In a four-stage water pump, this housing surrounds the last wheel and releases its water into the barrel outside. Distances run forward from the flat rear cover.

- The cover is flat between 93 and 132 mm diameter. Three 10 mm round blocks, 14 mm high, stand on it at 59.15 mm radius and are there to centre this part.
- The stage in front has a register of 106.72 mm diameter, with a flat shoulder out to 108 mm at 22 mm.
- The wheel is 95 mm across and throws water out between 9.2 and 12.2 mm.
- A shaft seal, 30.5 mm across, sits on the axis at the cover and must be wetted.
- Flow is 2 m³/h of clean water at up to 60 °C, with equal pressure inside and out.
- Three M5 screws at 3 N m squeeze the stack, at most 3 × 3 / (0.2 × 0.005) = 9 kN.
- One per pump, 20,000 a year.

With equal pressure on both sides, this housing only has to guide water and pass on the squeeze of the screws. A cup drawn from 1.2 mm 304 does that, with its openings pierced after drawing so that they keep their shape.

Four slots of 26 × 8 mm let the water out. They straddle the wheel's 3 mm outlet and add up to about 800 mm², so 2 m³/h leaves at only 0.7 m/s. The blocks stand close in front of up to a tenth of that area, which still keeps the speed below 0.8 m/s. Each slot's middle is set 15 mm to one side of the cup's axis.

The floor has an 84 mm hole. This opens the middle to the shaft seal and leaves a ring 12 mm wide. About 4.5 mm of that rests on the cover, between the start of the cover's flat and the cup's rounded corner. The outside is 108 mm, which gives 0.15 mm play to the three blocks.

The mouth is turned to 106.8 mm over 4 mm, so it centres on the stage in front within 0.04 mm. That leaves a 0.6 mm lip, the smallest section under the squeeze: 9,000 N / 202 mm² = 45 MPa.

The model, in CadQuery:

```python
"""Outlet stage. The face on the cover is at z = 0, and forward is -z."""

import cadquery as cq

PITCH = 18
CUP_R = 54
CUP_T = 1.2
CUP_CORNER = 3
LAP = 4
RECESS_R = 53.4
EXIT_HOLE, EXIT_L, EXIT_W, EXIT_SHIFT, EXIT_Z = 84, 26, 8, 15, 10

stage = (
    cq.Workplane("XZ")
    .moveTo(EXIT_HOLE / 2, 0)
    .lineTo(CUP_R - CUP_CORNER, 0)
    .tangentArcPoint((CUP_R, -CUP_CORNER), relative=False)
    .lineTo(CUP_R, -PITCH - LAP)
    .lineTo(RECESS_R, -PITCH - LAP)
    .lineTo(RECESS_R, -PITCH)
    .lineTo(CUP_R - CUP_T, -PITCH)
    .lineTo(CUP_R - CUP_T, -CUP_CORNER)
    .tangentArcPoint((CUP_R - CUP_CORNER, -CUP_T), relative=False)
    .lineTo(EXIT_HOLE / 2, -CUP_T)
    .close()
    .revolve(360, (0, 0), (0, 1))
)

exit_slot = (
    cq.Workplane("YZ")
    .center(EXIT_SHIFT, -EXIT_Z)
    .rect(EXIT_L, EXIT_W)
    .extrude(CUP_R + 1)
    .edges("|X")
    .fillet(3)
)
for k in range(4):
    stage = stage.cut(exit_slot.rotate((0, 0, 0), (0, 0, 1), 90 * k))

result = stage
```
